An electrical cabinet for dusty rooms has a sheet-steel door. This seal closes the gap behind the door along its top edge; a second piece does so along the bottom edge.

- With the door shut, its inner face stands 17 mm in front of the frame's sealing face. Both are powder coated.
- Measured from the frame's top or bottom, the sealing face is flat from 18 to 41 mm. The door's folded rim takes up the first 23 mm.
- The door's upright seals leave 732 mm between them. Their free corners, toward the frame, are rounded to 1.5 mm. No opening may remain where the seals meet.
- Dust and dripping water must stay out. The cabinet's rating, IP31, asks for less: it bars solid bodies from 2.5 mm up and falling drops.
- The door is shut by hand, so the seal must yield easily.
- The air is between -5 and 60 C.
- 1200 pieces are needed a year.

The seal has to fill a 17 mm gap with little force. I make it 20.5 mm high when free, so the shut door squeezes it by 3.5 mm, and it still touches where the gap is a little wider.

A solid strip would be too stiff. With rubber of about 3 MPa it would push back with 3.5 / 20.5 x 3 x 7 x 732 = 2600 N. So the section is a hollow box with 1.2 mm walls, whose tall sides bow out instead.

It is 7 mm wide, which fits between the door's rim at 23 mm and the end of the flat at 41 mm. The foot is flat over the whole width for the glue, and the two free corners are rounded to 1.5 mm.

The section is constant, so it is extruded in EPDM and cut. At 732 mm both ends would just butt against the upright seals. That would not close the joints: rubber of this length is easily cut 3 mm short, which leaves a 3 mm slit. So I make it 736 ± 3 mm long. It is then always 1 to 7 mm longer than its place, and is pressed in lengthwise by less than 1%. The rounded corners of the upright seals still leave a notch of up to 1.5 mm at the frame. When the seal is glued on, the notch at each end is filled with a soft sealant made for EPDM, which must set before the door is shut. Silicone will not do: it hardly sticks to EPDM, and its vapour can foul the contacts of relays in the cabinet.

The part in CadQuery (millimetres):

```python
"""Door end seal, along X. Its foot, glued to the door, lies on z = 0; the frame is toward -Z."""

import cadquery as cq

WIDTH = 800
SEAL_W = 7
SEAL_R = 1.5
SEAL_WALL = 1.2
SEAL_IN = 38.5
DOOR_SEAL_H = 20.5
DOOR_SEAL_LOCK_IN = 22.5
SEAL_EXCESS = 4  # cut to +-3 and pressed in between the upright seals; sealant fills the notches at its ends

length = WIDTH - SEAL_IN - DOOR_SEAL_LOCK_IN - SEAL_W + SEAL_EXCESS
h = DOOR_SEAL_H
w = SEAL_W

bore = (
    cq.Workplane("XY", origin=(0, 0, -h / 2))
    .box(length, w - 2 * SEAL_WALL, h - 2 * SEAL_WALL)
    .edges("|X")
    .fillet(SEAL_R - SEAL_WALL)
)

result = (
    cq.Workplane("XY", origin=(0, 0, -h / 2))
    .box(length, w, h)
    .edges("|X and <Z")
    .fillet(SEAL_R)
    .cut(bore)
)
```
